The rotating core of a robot's hand: it carries the fingers and, inside it, the motor that closes them. Distances are behind its front face.

- Palm on the front face: four M3 threads at (±24, ±9.5), two 3 mm dowels at (±24, 0).
- Lip seal: 43 mm, at 7 to 11.
- Two ball bearings 40 × 52 × 7, at 13 to 20 and 30 to 37.
- Gear: bore 35, at 37 to 56.5, locked by two opposite screws with 3.4 mm points, 2.5 long, at 43. Torque 20 N·m peak.
- Lead screw's bearing: 30 across, at 4 to 18; thrust 3.3 kN.
- Seal carrier with an O-ring round it: 30 across, at 0 to 3.9, ahead of that bearing.
- Gripper motor: 28 across, face at 32, boss 12, four M3 on a 20 circle, body to the rear.
- Load: 50 N held 197 mm ahead of the face.
- The hand should be light. 40 a year.

Putting the motor inside the spindle keeps the hand short, but leaves little wall, so I use 7075-T6. It is turned with both bearing journals in one chucking.

Inside, a 4 mm web takes the motor's face. Behind it a 28.5 bore clears the motor; ahead, a 30 mm bore takes the lead screw's bearing against a ledge. The ledge has 113 mm², but the ring's 0.6 mm corner leaves only 57 of them in contact, so 3.3 kN presses with 57 MPa, which 7075-T6 bears easily.

Outside, the diameters fall toward the rear: a 62 mm flange for the palm, 43 for the seal, 40 for the bearings, 35 for the gear. Seal, bearings and gear slide on from behind.

The load bends the hand by 50 N × 0.214 m = 10.7 N·m about the front bearing, and the rear one answers with 630 N, 17 mm away.

At the gear 3.2 mm of wall remains. Two 3.5 mm holes there take the locking points: 20 N·m is 570 N on each, about 67 MPa over the 2.5 mm that a point enters. The palm's screws are sunk into the flange from behind.

The part in build123d (millimetres):

```python
"""Roll spindle: z points forward along its axis, and the front face lies at z = 84."""

import math
from build123d import *

ROLL_GEAR_Z = 27.5
ROLL_BEARINGS, GRIP_MOTOR_Z, GRIP_MOTOR_PCD, GEAR_PIN_Z = (47, 64), 52, 20, 41
ROLL_SEAL = (43, 53, 4)
LEAD_BEARING = (10, 30, 14)
CARRIER_T = 4
PALM_Z = 84
PALM_SCREWS = [(x, y) for x in (-24, 24) for y in (-9.5, 9.5)]
LEAD_BEARING_Z = PALM_Z - CARRIER_T - LEAD_BEARING[2]
PALM_DOWELS = [(-24, 0), (24, 0)]
K5 = 0.006
DOWEL_PRESS = 0.02  # the hole that keeps a dowel is reamed so much under, the one that slips over it so much over
CLEAR = {2.5: 2.9, 3: 3.4, 4: 4.5, 5: 5.5, 6: 6.6, 8: 9, 10: 11}


def polar(r, angle):
    return r * math.cos(math.radians(angle)), r * math.sin(math.radians(angle))


def circle_of(pcd, count, start=0):
    return [polar(pcd / 2, start + 360 * k / count) for k in range(count)]


def toward(at, way, x=None):
    """A place whose z points along way."""
    return Plane(at, x_dir=x, z_dir=way).location


def outline(*points, bevel=False):
    """A face through points (x, y); a third number rounds that corner, or bevels it."""
    spots, corners = [Vector(*p[:2]) for p in points], []
    for k, (p, here) in enumerate(zip(points, spots)):
        back, on = (spots[k - 1] - here).normalized(), (spots[(k + 1) % len(spots)] - here).normalized()
        size, half = p[2] if len(p) > 2 else 0, math.radians(back.get_angle(on)) / 2
        leg = size if bevel else size / math.tan(half)
        corners.append((here + back * leg, here + (back + on).normalized() * size * (1 / math.sin(half) - 1), here + on * leg) if size else (here, None, here))
    edges = []
    for (start, middle, end), following in zip(corners, corners[1:] + corners[:1]):
        if middle is not None:
            edges.append(Edge.make_line(start, end) if bevel else Edge.make_three_point_arc(start, middle, end))
        if (following[0] - end).length > 1e-6:
            edges.append(Edge.make_line(end, following[0]))
    face = Face(Wire(edges))
    return face if face.normal_at().Z > 0 else -face


def section(*points):
    """The half section (r, z) of a turned piece; a third number is a chamfer."""
    return Plane.XZ * outline(*points, bevel=True)


def on(z, points):
    """Places on the level z, whose holes go down."""
    return Locations(*[(x, y, z) for x, y in points])


def under(z, points):
    """Places on the level z, whose holes go up."""
    return Locations(*[toward((x, y, z), (0, 0, -1)) for x, y in points])


def through(d, points=((0, 0),)):
    with on(0, points):
        Hole(d / 2, 1000)


def bore(d, depth, lead=0):
    """A flat-bottomed hole at the current places, with a lead-in chamfer."""
    cut = section((0, 0), (d / 2 + lead, 0), *([(d / 2, -lead)] if lead else []), (d / 2, -depth), (0, -depth))
    add(Solid.revolve(cut, 360, Axis.Z), mode=Mode.SUBTRACT)


def sunk(d, depth):
    """The seat of an ISO 10642 screw, and its clearance hole."""
    add(Solid.revolve(section((0, 0), (1.12 * d, 0), (CLEAR[d] / 2, CLEAR[d] / 2 - 1.12 * d), (CLEAR[d] / 2, -depth), (0, -depth)), 360, Axis.Z), mode=Mode.SUBTRACT)


rear, front, land, web = ROLL_BEARINGS[0] + 0.2, ROLL_BEARINGS[1] + 7, ROLL_SEAL[0] / 2, GRIP_MOTOR_Z
with BuildPart() as spindle:  # it carries the gripper's motor and thrust bearing
    revolve(section((14.25, ROLL_GEAR_Z, 0.4), (17.48, ROLL_GEAR_Z, 0.5), (17.48, rear), (20 + K5, rear, 0.5), (20 + K5, front), (land, front, 0.4), (land, PALM_Z - 6), (31, PALM_Z - 6, 0.5), (31, PALM_Z, 0.8),
                    (15, PALM_Z, 0.5), (15, LEAD_BEARING_Z), (13.75, LEAD_BEARING_Z), (13.75, web + 4), (6.05, web + 4), (6.05, web), (14.25, web)), Axis.Z)
    with on(web + 4, circle_of(GRIP_MOTOR_PCD, 4, 45)):
        bore(CLEAR[3], 4)
    with under(PALM_Z - 6, PALM_SCREWS):
        sunk(3, 6)
    with Locations(toward((0, 0, GEAR_PIN_Z), (1, 0, 0))):
        Hole(1.75)
    through(3 + DOWEL_PRESS, PALM_DOWELS)

result = spindle.part
```
